- Bottom hinge support of a benchtop oven's door. It carries the door's whole weight and earths it to the cabinet.
- Datum: the cabinet's front face, its bottom edge, and the upright line midway between two M5 tapped holes. The holes are 26 mm apart and 21 mm up.
- The door turns on an upright steel pin, 10 mm right and 50 mm in front of the datum. The pin has a 6 mm shank and an 11 mm head, which is welded on from below.
- The door's thrust washer, 12 mm across, runs 3 mm above the bottom edge.
- The door's foot must adjust sideways by at least 1.5 mm either way, to set it square.
- Load: a door of about 7.5 kg (74 N), plus 70 N if someone leans on its open edge.
- The earth path runs from the pin to the two screws, so the contact faces must stay bare and free of rust.
- Ten openings a working day; 1,200 ovens a year, one each.

This is a folded angle of 3 mm stainless 304. Stainless needs no paint, so pin, plate and screws stay in bare contact and earth the door. The pin's head also welds to it readily.

The level leg reaches 67 mm forward, under the door, and its top face is the seat for the thrust washer. The pin's hole is reamed to 6 mm, so the pin stands true before it is welded.

The upright leg is 31 mm high and lies flat on the cabinet. Its two slots are level, 8.5 x 5.5 mm. On M5 screws they let the door's foot move 1.75 mm either way, while its height stays fixed.

Downward, the worst load is the door plus a person leaning on it, 144 N at 50 mm from the cabinet. With the plate 50 mm wide, the bend sees 144 x 50 / (50 x 3² / 6) = 96 MPa, under half the yield of 304. The door alone gives 49 MPa.

The part in build123d (millimetres):

```python
"""Lower hinge plate. It carries the door; its level slots set the door square."""

from build123d import *

CLEAR = {3: 3.4, 4: 4.5, 5: 5.5, 6: 6.6, 8: 9, 10: 10.5, 12: 12.5, 16: 16.4, 20: 20.4}
DOOR_Y = -63
HINGE_X, HINGE_W, HINGE_REACH, HINGE_LEG, HINGE_T, HINGE_BEND = 265, 50, 67, 31, 3, 4
PIVOT_X, PIVOT_Y, PIVOT_D = 275, DOOR_Y + 13, 6
HINGE_SLOT = 8.5
HINGE_SCREW_INSET = 21
HINGE_SCREW_PITCH = 26


def strip(points, t, r, plane=Plane.XZ):
    """The section of a folded strip along its middle line, r inside the bends."""
    with BuildSketch(plane) as outline:
        with BuildLine():
            FilletPolyline(*points, radius=r + t / 2)
        trace(line_width=t)
    return outline.sketch


slot_turn = 0

t = HINGE_T
with BuildPart() as plate:
    extrude(strip([(-HINGE_REACH, t / 2), (-t / 2, t / 2), (-t / 2, HINGE_LEG)], t, HINGE_BEND, Plane.YZ), amount=HINGE_W / 2, both=True)
    fillet(plate.edges().filter_by(Axis.Z).group_by(Axis.Y)[0] + plate.edges().filter_by(Axis.Y).group_by(Axis.Z)[-1], 3)
    with Locations((PIVOT_X - HINGE_X, PIVOT_Y)):
        Hole(PIVOT_D / 2)
    with BuildSketch(Plane.XZ):
        with Locations((0, HINGE_SCREW_INSET)), GridLocations(HINGE_SCREW_PITCH, 0, 2, 1):
            SlotOverall(HINGE_SLOT, CLEAR[5], rotation=slot_turn)
    extrude(amount=t, mode=Mode.SUBTRACT)

result = plate.part
```
